- The face to which users bolt grippers on a small robot: ISO 9409-1-31.5-4-M5, with Ø40 h8 outside, a Ø20 H7 recess 6 deep, four M5 on Ø31.5 at 45°, and a Ø5 H7 pin hole on the same circle at 0°.
- Behind it, the reducer's output has a Ø40 recess, 5 deep. Four M3 x 10 screws come through its 3 mm floor on Ø27, starting at 22.5°. A 3 mm locating pin enters the floor's round hole on Ø27 at 180°; it is a diamond pin, with both lands of its head on that circle, so that the Ø40 alone centres.
- Those holes open into the reducer's grease, which must not get out.
- Load: 2.5 kg and up to 15 N m about the axis.
- Tools are changed often, by hand. 500 a year.

Users will fit tools to this face for years, so I want hard-wearing threads and bare, accurate diameters that need no coating. Stainless 303 gives both and turns well. Outside and front recess are cut in one chucking, so they run true to each other.

It is 12 mm thick: 5 mm sit in the reducer and 7 mm stand out. The M5 threads are 8 mm deep from the front and end before the back face. The M3 threads, also 8 mm deep, start from the back, turned 22.5° so that about 2 mm of steel remains between the two sets.

Four M3 at about 3.2 kN hold 4 x 3200 x 0.15 x 0.0135 = 26 N m by friction, above the 15 asked. The locating pin is pressed into the back and only clocks. A groove for a 34 x 1 O-ring runs outside all the rear holes and keeps the grease in.

CAD program (OpenSCAD, mm):

```openscad
// Tool flange.

$fn = 96;
eps = 0.01;

LEAD_IN = 0.5;
FIT = 0.02;  // comes off a pilot or shaft that slides into an H7 bore
PRESS = 0.02;  // comes off the seat of a bearing (N7) or an m6 dowel that is pressed in
PITCH = [[3, 0.5], [5, 0.8]];

// ISO 9409-1-31.5-4-M5
FLANGE_D = 40;
FLANGE_T = 12;
FLANGE_PCD = 31.5;
FLANGE_RECESS = [20, 6];  // diameter, depth
FLANGE_SCREW_PCD = 27;
FLANGE_GROOVE = [17.6, 1.5, 0.75];  // mean radius, width, depth
WRIST_DOWEL = [3, 8, 2.8];  // diameter, length, length that stands out

module bolt_circle(d, count, start = 0)
    for (k = [0 : count - 1])
        rotate([0, 0, start + 360 * k / count])
            translate([d / 2, 0, 0])
                children();

function drill_point(d) = d / 2 * tan(20);

// Holes go down from z = 0.
module drilled(d, depth, pilot_d, pilot_depth)
    rotate_extrude()
        polygon([
            [0, eps], [d / 2, eps], [d / 2, -depth],
            [pilot_d / 2, -depth], [pilot_d / 2, -pilot_depth],
            [0, -pilot_depth - drill_point(pilot_d)]
        ]);

module tap(d, depth) {
    pitch = lookup(d, PITCH);
    drilled(d, depth, d - pitch, depth + 2 * pitch);
}

module ream(d, depth)
    drilled(d, depth, round((d - 0.2) * 10) / 10, depth + 0.7);

// Bored, with a lead-in
module seat(d, depth) {
    r = d / 2;
    rotate_extrude()
        polygon([
            [0, 0.1], [r + LEAD_IN + 0.1, 0.1], [r, -LEAD_IN],
            [r, -depth], [0, -depth]
        ]);
}

module flange_body() {
    r = (FLANGE_D - FIT) / 2;
    rotate_extrude()
        polygon([
            [0, 0], [r - LEAD_IN, 0], [r, LEAD_IN],
            [r, FLANGE_T - LEAD_IN], [r - LEAD_IN, FLANGE_T], [0, FLANGE_T]
        ]);
}

module groove() {
    r = FLANGE_GROOVE[0];
    width = FLANGE_GROOVE[1];
    depth = FLANGE_GROOVE[2];
    rotate_extrude()
        translate([r - width / 2, -eps])
            square([width, depth + eps]);
}

difference() {
    flange_body();
    groove();

    translate([0, 0, FLANGE_T]) {
        seat(FLANGE_RECESS[0], FLANGE_RECESS[1]);
        bolt_circle(FLANGE_PCD, 4, 45) tap(5, 8);
        bolt_circle(FLANGE_PCD, 1) ream(5, 7);
    }

    mirror([0, 0, 1]) {
        bolt_circle(FLANGE_SCREW_PCD, 1, 180)
            ream(WRIST_DOWEL[0] - PRESS, WRIST_DOWEL[1] - WRIST_DOWEL[2]);
        bolt_circle(FLANGE_SCREW_PCD, 4, 22.5) tap(3, 8);
    }
}
```
